Job: turn the lead screw that raises and lowers a mower's cutter. A pinion of module 1 with 18 teeth and a 20 degree pressure angle drives it at half speed.

Heights are from the top of the screw's ball bearing. The bearing's inner ring is 10.2 mm outside, and the moulded seat round the bearing, 24.5 mm across, ends at the same level. The screw's journal is 6 mm with a flat, 5.2 across, from 1.5 upward. A clip on the journal has its lower face at 8.1. The pinion is PA6, its axis is 27 mm away, and its teeth run from 1.5 to 8.5. A fence stands 21.5 mm from the screw's axis.

Torque on the screw is 0.12 Nm, at worst 0.24, at 150 rpm, a few times a week. It runs dry in a sealed room and should be quiet. 10,000 a year.

Half the pinion's speed means 36 teeth of module 1. The pitch diameter is 36 mm, which gives the 27 mm centre distance, and the tips at radius 19 stay inside the fence.

The gear runs dry against a nylon pinion, so it is moulded in acetal, which slides well on nylon. The teeth are 6 mm wide. At 0.24 Nm they carry 0.24 / 0.018 = 13 N, about 6 MPa at the root. They are moulded 0.12 mm thin for backlash.

A collar of 9.8 mm stands on the bearing's inner ring only and lifts the teeth 2 mm clear of the fixed seat. The whole gear is 8 mm high, which leaves 0.1 mm under the clip. The bore is a D with 0.15 mm of clearance; its first 1.7 mm are round, because the journal's flat starts higher up. A ring-shaped recess leaves a 2.2 mm web between hub and rim, so the gear has no thick mass that would shrink it out of round.

The model, in CadQuery:

```python
"""Height gear. The screw's axis is z, and the top of its bearing, from which the brief's heights count, lies at z = 183."""

import math
import cadquery as cq

SIDES = (-1, 1)
MODULE = 1
GEAR_TEETH = 36
GEAR_Z = 185
THRUST_Z = 177


def rise(run, degrees):
    return run * math.tan(math.radians(degrees))


def polar(r, degrees):
    return r * math.cos(math.radians(degrees)), r * math.sin(math.radians(degrees))


FLAT = 5.2


def involute_teeth(teeth, backlash=0.12):
    pitch = MODULE * teeth / 2
    base, root, tip = pitch * math.cos(math.radians(20)), pitch - 1.25 * MODULE, pitch + MODULE

    def unrolled(r):
        a = math.acos(min(base / r, 1))
        return math.degrees(math.tan(a) - a)

    def half(r):
        return math.degrees((math.pi * MODULE / 2 - backlash) / (2 * pitch)) + unrolled(pitch) - unrolled(r)

    radii = [root + (tip - root) * k / 4 for k in range(5)]
    profile = cq.Workplane("XY", origin=(0, 0, GEAR_Z)).moveTo(*polar(root, -half(root)))
    for k in range(teeth):
        at = 360 * k / teeth
        up, down = ([polar(r, at + s * half(r)) for r in radii[::-s]] for s in SIDES)
        profile = (
            profile.spline(up[1:], includeCurrent=True)
            .lineTo(*down[0])
            .spline(down[1:], includeCurrent=True)
            .lineTo(*polar(root, at + 360 / teeth - half(root)))
        )
    return profile.close()


recess = (
    cq.Workplane("XZ")
    .polyline([(6.4, GEAR_Z + 2.2), (14.3, GEAR_Z + 2.2), (14.4, GEAR_Z + 6), (6.3, GEAR_Z + 6)])
    .close()
    .revolve(360, (0, 0, 0), (0, 1, 0))
)

boss_height = GEAR_Z - (THRUST_Z + 6)
boss = cq.Solid.makeCone(
    9.8 / 2, 9.8 / 2 - rise(boss_height, 0.6), boss_height, cq.Vector(0, 0, GEAR_Z), cq.Vector(0, 0, -1)
)

# A round hole with one flat toward +x, which begins above a fully round mouth
flat = (
    cq.Workplane("XY", origin=(FLAT + 0.15 - 6.15 / 2, 0, THRUST_Z + 7.7))
    .box(6.15, 2 * 6.15, GEAR_Z + 6 - (THRUST_Z + 7.7), centered=(False, True, False))
)
bore = (
    cq.Workplane("XY", origin=(0, 0, THRUST_Z + 6))
    .circle(6.15 / 2)
    .extrude(GEAR_Z - THRUST_Z)
    .cut(flat)
)

gear = involute_teeth(GEAR_TEETH).extrude(6).cut(recess).union(cq.Workplane(obj=boss)).cut(bore)

result = gear
```
